A rover's controller board lies in an open sheet pan and needs a surround that keeps off spray and swarf; it needn't be watertight. The board is 118 x 140 mm with its corners cut off by 19 mm, and is 4.5 mm above the pan's floor. The pan is 157 mm wide inside, along the board's 140 mm, and a turning lead screw passes above, with a coupling and a collar that come down to 48.5 mm over the floor. Below goes a 3 mm foam gasket, to be squeezed to 2 mm; on top goes a cover whose skirt laps the outside by 9 mm and is slotted from below for the leads.

Leads leave over the rim. From the board's centre, pairs of 2.5 mm leads 5 mm apart cross one short side at −37, −11.5 and 14 mm and the other at −11.5 and 14 mm. Control leads 2.9 mm wide cross at 34 and 43.5 mm, and at −34 and 40 mm. Two 4.5 mm battery leads cross one long side, 3.5 mm each side of centre. One a year.

Sixteen lead openings in a wall round the board make this a job for powder printing in PA12: one piece, no tooling, printed upright.

The wall is 2 mm thick, 126 x 150 mm outside, which leaves the board 2 mm along its long sides and 3 mm along its short ones. It stands 41.5 mm high, so the cover still fits below the lead screw.

The board's cut corners give room for four 9 mm bosses, 10 mm in from the case's edges and 1.2 mm clear of the board. Diagonal ribs tie them to the corners. They take threaded inserts at both ends, for screws from under the pan and through the cover. The bosses reach the floor while the wall starts 2 mm above it, so tightening the screws squeezes the gasket to exactly that.

Each lead has a notch open at the top, 0.3 mm wider than itself. The leads are laid in from above once the case stands round the board, and the cover's slotted skirt comes down over them and closes the notches above each lead.

The part in FreeCAD (millimetres):

```python
"""Case. A wall round the board. Its bosses stand on the pan's floor, which is z = 0, and set the gasket's squeeze."""

import math
import FreeCAD as App
import Part
from FreeCAD import Vector

PAN_Z = 95
PAN_T = 1.5
PAN_FLOOR = PAN_Z + PAN_T
PACK_WIRE = 4.5
FEED_WIRE = 2.5
SIGNAL_WIRE = 1.4
TWIN_PITCH = SIGNAL_WIRE + 0.1  # each switch has a twin lead
CASE_L = 126
CASE_W = 150
CASE_H = 41.5
CASE_WALL = 2
CASE_R = 6
CASE_BOSS_D, CASE_BOSS_IN, INSERT = 9, 10, (3, 4, 6)
CASE_BOSSES = [(i * (CASE_L / 2 - CASE_BOSS_IN), j * (CASE_W / 2 - CASE_BOSS_IN)) for i in (-1, 1) for j in (-1, 1)]
GASKET_GAP = 2
COVER_SKIRT = 9
WAY_Z, WAY_PLAY = PAN_FLOOR + CASE_H - 4, 0.3  # the leads leave between the case's rim and its cover's skirt
BRIDGES = {"lift": (-37, 1), "far bogie A": (-11.5, 1), "far bogie B": (14, 1), "near bogie A": (-11.5, -1), "near bogie B": (14, -1)}
OUTLET_PITCH = 5
BOARD_PLUGS = {"main switch": (34, 55.5), "stop button": (43.5, 55.5), "bottom limit": (-34, -61), "top limit": (40, -56)}
INLET_WAY_Y = 3.5
UP = Vector(0, 0, 1)
TO_B = (1, 0, 0)
SIDES = (-1, 1)
CASE_WAYS = ([((x + k * OUTLET_PITCH / 2, s * CASE_W / 2), (0, s, 0), FEED_WIRE) for x, s in BRIDGES.values() for k in SIDES]
             + [((x, math.copysign(CASE_W / 2, y)), (0, math.copysign(1, y), 0), TWIN_PITCH + SIGNAL_WIRE) for x, y in BOARD_PLUGS.values()]
             + [((CASE_L / 2, s * INLET_WAY_Y), TO_B, PACK_WIRE) for s in SIDES])


def lead_notches(way):
    """The room of all leads through case and cover, open toward that way."""
    notches = []
    for (x, y), out, d in CASE_WAYS:
        out = Vector(*out)
        r = (d + WAY_PLAY) / 2
        side = out.cross(way) * r
        start = Vector(x, y, WAY_Z - PAN_FLOOR) - out * (CASE_WALL + 1)
        end = start + way * COVER_SKIRT
        slot = Part.Wire([
            Part.LineSegment(start + side, end + side).toShape(),
            Part.Arc(end + side, end + way * r, end - side).toShape(),
            Part.LineSegment(end - side, start - side).toShape(),
            Part.Arc(start - side, start - way * r, start + side).toShape(),
        ])
        notches.append(Part.Face(slot).extrude(out * (2 * (CASE_WALL + 1))))
    return notches


def case_outline(grow=0.0):
    length, width = CASE_L + 2 * grow, CASE_W + 2 * grow
    block = Part.makeBox(length, width, CASE_H - GASKET_GAP, Vector(-length / 2, -width / 2, GASKET_GAP))
    return block.makeFillet(CASE_R + grow, [e for e in block.Edges if e.BoundBox.ZLength > 1])


wall = case_outline().cut(case_outline(-CASE_WALL))

ribs, bosses, holes = [], [], []
for x, y in CASE_BOSSES:
    rib = Part.makeBox(CASE_BOSS_IN + 1, 2 * CASE_WALL, CASE_H - GASKET_GAP, Vector(0, -CASE_WALL, GASKET_GAP))
    rib.rotate(Vector(0, 0, 0), UP, math.copysign(45 if x > 0 else 135, y))
    rib.translate(Vector(x, y, 0))
    ribs.append(rib)
    bosses.append(Part.makeCylinder(CASE_BOSS_D / 2, CASE_H, Vector(x, y, 0)))
    holes.append(Part.makeCylinder(INSERT[1] / 2, CASE_H + 2, Vector(x, y, -1)))

part = wall.multiFuse(ribs + bosses).removeSplitter()
result = part.cut(holes + lead_notches(UP))
Part.show(result)
```
